Inside the beam of a welding positioner, the return leads of two workplaces join a vertical copper tube, 45 mm outside diameter, that carries up to 500 A down through the turning centre. Design the piece that grips the tube and takes both leads.

Datum: tube axis, and the top of a 3 mm insulating pad on the turntable as z = 0. The tube ends at z = 25. The turntable has M8 threads at x = ±30, y = -55. Their screws pass through insulating washers with 10.7 mm sleeves, because the piece is live and the table must not be. Each lead is 120 mm² with an M10 ring lug; one arrives from +x, the other from -x.

The piece also holds the tube up or down against about 90 N from brushes below. A fitter reaches it through a hatch on the -y side, 104 mm high. The beam's inner walls are at y = ±90. We build 60 a year.

It has to conduct and clamp, so I mill it from C360 brass: 100 x 117 x 25 mm, as high as the tube's free end. The bore is 45 mm, and a 6 mm slit runs through it from the +y edge, stopping 13 mm short of the other side. That remaining web is the hinge.

One M8 screw across the slit at y = 34 closes it. Its head is sunk to x = 18 and the thread lies in the far jaw, so an M8x40 has about 19 mm of engagement. The closed bore touches the copper over roughly 3,200 mm², ample for 500 A, and friction holds the 90 N.

The two fixing holes are 11 mm, to pass the insulating sleeves. The lugs go on M10 studs in blind threads at x = ±40, y = -12. Each lead thus lands on its own side, and the threads stop short of the insulating pad.

The part in CadQuery (millimetres):

```python
"""Tube clamp. Slit nearly through, so that its screw closes it on the return tube. Both stations' leads end on its studs."""

import cadquery as cq

PITCH = {3: 0.5, 4: 0.7, 5: 0.8, 6: 1, 8: 1.25, 10: 1.5, 12: 1.75, 16: 2, 20: 1.5, 25: 1.5}  # M20 and M25 are gland threads
TAP_DRILL = {3: 2.5, 4: 3.3, 5: 4.2, 6: 5, 8: 6.8, 10: 8.5, 12: 10.2, 16: 14, 20: 18.5, 25: 23.5}
CLEAR = {3: 3.4, 4: 4.5, 5: 5.5, 6: 6.6, 8: 9, 10: 11, 12: 13.5, 16: 17.5, 20: 22}
COUNTERBORE = {4: 8, 5: 10, 6: 11, 8: 15, 10: 18, 12: 20, 16: 26}
INSULATING = {8: (11, 20, 5, 3.5), 12: (15, 24, 4, 9)}  # steel-faced washers with a sleeve, by thread: hole, d, thick, sleeve
RETURN_TUBE = (45, 35)
TUBE_CLAMP, TUBE_CLAMP_SLIT, TUBE_CLAMP_PINCH = ((-50, 50), (-72, 45), (0, 25)), (6, -56), (34, 18)  # slit: width, y of its round end's centre; screw: y, seat
TUBE_CLAMP_SCREWS, TUBE_CLAMP_STUDS = [(-30, -55), (30, -55)], [(-40, -12), (40, -12)]

((left, half), (back, front), (_, thick)), (slit, end), (y, head) = TUBE_CLAMP, TUBE_CLAMP_SLIT, TUBE_CLAMP_PINCH

clamp = (
    cq.Workplane("XY", origin=(left, back, 0))
    .box(half - left, front - back, thick, centered=False)
    .faces(">Z").workplane(origin=(0, 0, thick))
    .hole(RETURN_TUBE[0])
    .pushPoints([(0, (front + end) / 2)])
    .slot2D(front - end + slit, slit, 90)
    .cutThruAll()
    .pushPoints(TUBE_CLAMP_SCREWS)
    .hole(INSULATING[8][0])
    .pushPoints(TUBE_CLAMP_STUDS)
    .cboreHole(TAP_DRILL[10], 10, 16, depth=16 + 2 * PITCH[10])
    .faces(">X").workplane(origin=(half, y, thick / 2))
    .cboreHole(CLEAR[8], COUNTERBORE[8], half - head, depth=half)
    .faces("<X").workplane(origin=(-half, y, thick / 2))
    .cboreHole(8, CLEAR[10], half / 2, depth=half)
)

result = clamp
```
